Two upright posts, so two a year, carry the tilting ring of a 2.45 kN rocket engine that swings 10° each way. From the engine's axis and the face of the plate they stand on, the ring's flat side lies at 180 mm and its pivot is 354.6 mm up, on a shoulder screw 12 mm in diameter with 16 mm of shoulder; three M8 screws come up through the plate 189.7 from the axis, 90 apart, and other screw heads begin at 308. Each post takes half the thrust along its height and, as the screw heads let only one post pull at a time, up to 425 N square to the ring's side.

The thrust only presses the post down; the side force at 355 high is what bends it. A plate that widens toward its foot suits both, and can be routed from 12.7 stock in 6061-T6.

- With 12.7 in the post, 3.3 of the screw's 16 shoulder is left beside the ring. A bronze washer, 3 thick, 24 across and bored 12.2, takes up all but 0.3 of it as running gap. It is slipped in between ring and post before the screw.
- The foot is 230 wide, which takes the three M8 threads, 20 deep. The head narrows to 44 round the 12 mm pivot bore.
- A three-cornered window takes out about a quarter of the mass. Beside it two legs remain, 82 wide together: 425 × 310 / (82 × 12.7² / 6) = 60 MPa.
- The window's corners are rounded by 12 for the cutter.

The threads leave only 2.35 of wall on either side in the plate's edge, so they are cut in a jig. The foot is the weak spot: half its thickness is all the lever that the screws have, so each pulls with 425 × 355 / (3 × 6.35) = 7.9 kN and must be drawn up well beyond that.

The model still lacks the two washers, as the program draws the post alone; they must be ordered along with the shoulder screws. They are needed because one post alone is too limber for a gap of 3.3. It bends like a plate 118 wide all the way up, so 425 N would move its head by 425 × 355³ / (3 × 69,000 × 118 × 12.7³ / 12) = 4.6 mm. The ring would go with it, and after 3.3 it would rub on the other post. With the washers the other post takes its share after 0.3: one bends by (4.6 + 0.3) / 2 = 2.45 mm, the other by 0.3 less. Legs and foot are reckoned for all 425 N on one post all the same.

CAD program (build123d, mm):

```python
"""Gimbal post."""

import math
from functools import cache
from build123d import *

PLATE = 12.7
PITCH = {3: 0.5, 4: 0.7, 5: 0.8, 6: 1, 8: 1.25, 10: 1.5, 12: 1.75, 16: 2, 20: 2.5}
STAGE_Z = 7360
GIMBAL_Z = 7740
Y = Vector(0, 1, 0)
Z = Vector(0, 0, 1)


def frame(origin, z=Z, x=None):
    return Location(Plane(origin, x_dir=x, z_dir=z))


def outline(corners, plane=Plane.XY):
    """A face through corners (u, v), or (u, v, radius) where one is rounded."""
    runs = []
    for before, corner, after in zip([corners[-1], *corners], corners, [*corners[1:], corners[0]]):
        at = Vector(*corner[:2])
        if len(corner) < 3 or not corner[2]:
            runs.append([at])
            continue
        back, ahead = (Vector(*before[:2]) - at).normalized(), (Vector(*after[:2]) - at).normalized()
        half = math.acos(back.dot(ahead)) / 2
        reach, sag = corner[2] / math.tan(half), corner[2] / math.sin(half) - corner[2]
        runs.append([at + back * reach, at + (back + ahead).normalized() * sag, at + ahead * reach])
    edges = []
    for run, following in zip(runs, [*runs[1:], runs[0]]):
        if len(run) == 3:
            edges.append(Edge.make_three_point_arc(*run))
        if (following[0] - run[-1]).length > 1e-6:
            edges.append(Edge.make_line(run[-1], following[0]))
    return plane * Face(Wire(edges))


def symmetric(half):
    """The corners of an outline whose +u half is given."""
    return [*half, *((-u, *rest) for u, *rest in reversed(half) if u)]


def pad(corners, start, end, plane=Plane.XY, mode=Mode.ADD):
    """Extrudes an outline from start to end along the plane's normal."""
    extrude(outline(corners, plane.offset(start)), end - start, dir=plane.z_dir, mode=mode)


def rod(spot, diameter, start, end):
    return spot * Solid.make_cylinder(diameter / 2, end - start, Plane.XY.offset(start))


def bore(spots, diameter, depth, above=1):
    """Plain holes into the face that each spot stands on."""
    add([rod(spot, diameter, -depth, above) for spot in spots], mode=Mode.SUBTRACT)


def tap(spots, size, depth, above=1):
    """Tapped holes, with the tap drill's run-out under the thread."""
    pitch = PITCH[size]
    add([rod(spot, size, -depth, above) + rod(spot, size - pitch, -depth - 2 * pitch, 0) for spot in spots], mode=Mode.SUBTRACT)


STAGE_TOP = STAGE_Z + PLATE
HUB_TOP = STAGE_TOP + PLATE
GIMBAL_POST_FEET = (-90, 0, 90)


@cache
def make_gimbal_post():
    """Drawn about its pivot, with Y up the post and the side toward the ring at z = 0. A bronze washer, 3 thick and not drawn, belongs between the two."""
    height = GIMBAL_Z - HUB_TOP
    with BuildPart() as post:
        pad(symmetric([(115, -height), (115, 30 - height, 20), (22, 26, 16)]), 0, PLATE)
        pad(symmetric([(70, 45 - height, 12), (0, -110, 12)]), 0, PLATE, mode=Mode.SUBTRACT)
        bore([Pos(0, 0, PLATE)], 12, PLATE)
        tap([frame((u, -height, PLATE / 2), -Y) for u in GIMBAL_POST_FEET], 8, 20)
    return post.part


result = make_gimbal_post()
```
